- Seals a screw cap on a laboratory tube. The cap has no other stop, so this piece also ends its travel.
- Measured from the underside of the cap's roof: it sits in a round well 18.3 mm wide and 0.8 mm deep, with thread crests of 17.7 mm bore below. It must stay in when the cap is off.
- It presses on one of two faces: a flat flange, 12.9 to 17.2 mm across, which it clamps, or the tube's bare rim, 16.1 to 17.3 mm across, which it seals.
- The flange has an air groove across it, 1 mm wide and 0.5 mm deep, which must stay open.
- Hand tightening presses it on the flange with about 130 N.
- Splashes of buffer and 70% ethanol; 4 to 30 °C.
- 2,000 thousand a year.

One flat face has to press on two different rings, so a plain soft disc does it. Closed-cell polyethylene foam takes no liquid up and bears ethanol.

The flange offers about 102 mm², so 130 N presses it with 1.3 MPa. A dense foam of 400 kg/m³ gives way by about 0.3 mm in 1 mm at that pressure. This leaves some 0.2 mm of the air groove open even if the foam follows it fully.

The disc is 18.6 mm wide, 0.3 mm more than the well, and holds by its own spring. The thread crests below are narrower still and help to keep it in. At 1 mm thick it stands 0.2 mm out of the well.

A disc with no other feature is die cut from sheet, which needs no mould.

CAD program (build123d, mm):

```python
"""Liner."""

from build123d import *

LINER_D = 18.6
LINER_T = 1

with BuildPart() as liner:
    with BuildSketch():
        Circle(LINER_D / 2)
    extrude(amount=LINER_T)

result = liner.part
```
